Four of these draw a water block down on a processor socket; 8,000 are needed a year.

- Datum: the floor of the well in the block's acetal body, on the stud's axis, z up.
- Well: 9.5 mm wide, 6.5 deep. Under its floor comes a 6.1 mm hole through 3 mm of acetal, then a 7.7 mm bore down to z -14.
- Stud: M4, 5.5 mm of thread above a 7 mm shoulder. It is sprung, and pulls with 250 N when lifted 1.5 mm. The shoulder is then at z -8.5.
- The load on the socket must be those 250 N, whatever the driver does.
- Tool: T30, 0.9 N m, from above.
- Undone, it must come free of the stud's thread yet stay in the block.
- Acetal under it: 15 MPa at most.
- It should find the stud without being aimed.

Torque is a poor measure of load: 0.9 N m pulls an M4 thread with about 1,125 N. So a sleeve 8.5 mm long bottoms on the shoulder just when the stud has risen 1.5 mm, and the spring sets the 250 N.

The flange, 9 mm across, bears on 34.4 mm² round the hole: 7.3 MPa.

The sleeve is 5.6 mm outside and slides in the 6.1 mm hole. After insertion its end is rolled out to 7.2 mm, which keeps the nut in the block. It can still rise 5 mm, more than its thread engages.

A plain 4.6 mm entry, 0.8 deep, and a cone find the stud. The wall is thinnest there: 1,125 N over 8.0 mm² is 140 MPa at most, which suits C10C steel. That steel also heads cold with its six-lobe drive and rolls without cracking. The nut is then drilled, tapped and black zinc plated. The head is 5.5 high, with 24 shallow ribs, and stays below the well's rim.

The model, in FreeCAD:

```python
"""Nut. Captive: its sleeve slides in the housing's neck, between the flange above and the rolled rim below."""

import math

import FreeCAD as App
import Part
from FreeCAD import Vector

PLAY = 0.1
WELL_Z = 14
NUT_D, NUT_H, RIBS, RIB_H, RIB_DEPTH = 8, 5.5, 24, 3, 0.2
NUT_THREAD = 4
SEAT_D, SEAT_H, SLEEVE_D = 9, 1.5, 5.6  # the flange holds the block, the sleeve bottoms on the stud
RIM_D, RIM_T, ENTRY_D, ENTRY_L = 7.2, 0.5, 4.6, 0.8  # the sleeve's end is rolled out under the neck
DRIVE_A, DRIVE_B, DRIVE_H = 5.7, 4.15, 2.5  # six-lobe T30, ISO 10664
CPU_H = 5
SOCKET_H = 3.3
STUD_H = 12.3
STUD_LIFT = 1.5  # stroke of the load springs, at whose end each stud pulls with 250 N
SHOULDER = STUD_H + STUD_LIFT
SLEEVE_L = SOCKET_H + CPU_H + WELL_Z - SHOULDER  # so long that a nut lifts its stud by the springs' stroke before it bottoms


def cylinder(d, h, z, x=0):
    return Part.makeCylinder(d / 2, h, Vector(x, 0, z))


def polar_array(shape, count):
    return [shape.rotated(Vector(0, 0, 0), Vector(0, 0, 1), i * 360 / count) for i in range(count)]


def drive():
    z = NUT_H - DRIVE_H
    lobes = polar_array(cylinder(2, DRIVE_H, z, DRIVE_B / 2 + 1), 6)
    star = cylinder(DRIVE_A, DRIVE_H, z).cut(lobes)
    upright = [e for e in star.Edges if e.BoundBox.ZLength > DRIVE_H / 2]
    return star.makeFillet(0.4, upright)


def rib_grooves():
    groove = cylinder(2 * (RIB_DEPTH + PLAY), RIB_H, NUT_H - RIB_H, NUT_D / 2 + PLAY)
    return polar_array(groove, RIBS)


nut = cylinder(NUT_D, NUT_H, 0).cut(rib_grooves())
nut = nut.multiFuse([
    cylinder(SEAT_D, SEAT_H, 0),
    cylinder(SLEEVE_D, SLEEVE_L, -SLEEVE_L),
    cylinder(RIM_D, RIM_T, -SLEEVE_L),
]).removeSplitter()
nut = nut.cut(drive())

# Thread, and a plain entry with a cone that finds the stud
cone_h = ENTRY_D / 2 / math.tan(math.radians(118 / 2))
nut = nut.cut(cylinder(NUT_THREAD, SLEEVE_L + NUT_H, -SLEEVE_L))
nut = nut.cut(cylinder(ENTRY_D, ENTRY_L, -SLEEVE_L))
nut = nut.cut(Part.makeCone(ENTRY_D / 2, 0, cone_h, Vector(0, 0, ENTRY_L - SLEEVE_L)))

result = nut.removeSplitter()
Part.show(result)
```
